An air-displacement pipetting head has 96 identical pistons, all moved by one drive plate. At 200 machines a year, 19,200 are needed.

Datum: the drive plate's upper face, at rest. From there it moves 18 mm up to draw, and 8 mm down to blow out and eject.

- Each piston hangs in a 4.6 mm hole of this plate, at 9 mm pitch, and must be free to shift sideways to find its seal.
- Above the plate is a space 3.75 mm high. It also holds a 2 mm rubber pad, which must be squeezed by 0.25 mm to take out end play.
- The seal is a fixed O-ring, 4 x 1.2 mm, in a seat 6 mm across, 29.75 to 31.1 mm below the datum.
- The barrel's bore is 4.3 mm; its floor lies 60.75 mm below the datum.
- Draw 200 µl within the 18 mm.
- The piston is pushed through the ring from above at assembly.

The O-ring stands still and the piston slides through it, so the piston is simply a smooth rod with a head. At 4 mm it sweeps 12.57 µl per mm: 200 µl takes 15.9 mm.

Length under the head is 52 mm. Fully down, the end stops 60.75 - 8 - 52 = 0.75 mm above the bore's floor. Fully up, it is still 2.9 mm below the ring's seat. A piston 1 mm longer would strike the floor.

The head is 6 mm across and 2 mm high. It cannot pass the 4.6 mm hole, and it leaves 1.75 mm for the pad. The shank has 0.3 mm of play in that hole, so the seal centres it.

In its seat the ring's opening is about 6 - 2 x 1.2 = 3.6 mm. The piston's end tapers to 3.4 mm over 0.8 mm, so it enters without cutting the rubber.

At 19,200 a year I head stainless 316 wire, which wastes almost no metal, then grind the shank for the seal.

The part in OpenSCAD (millimetres):

```openscad
// Piston, head up. z = 0 is its lower end; the drive plate's upper face, the datum, is at z = 52.

$fn = 96;

piston_d = 4;
piston_l = 52;
piston_head = 6;
piston_head_h = 2;
piston_lead = [0.3, 0.8];

module piston() {
    lead_r = piston_lead[0];
    lead_h = piston_lead[1];
    rotate_extrude()
        polygon([
            [0, 0],
            [piston_d / 2 - lead_r, 0],
            [piston_d / 2, lead_h],
            [piston_d / 2, piston_l],
            [piston_head / 2, piston_l],
            [piston_head / 2, piston_l + piston_head_h],
            [0, piston_l + piston_head_h]
        ]);
}

piston();
```
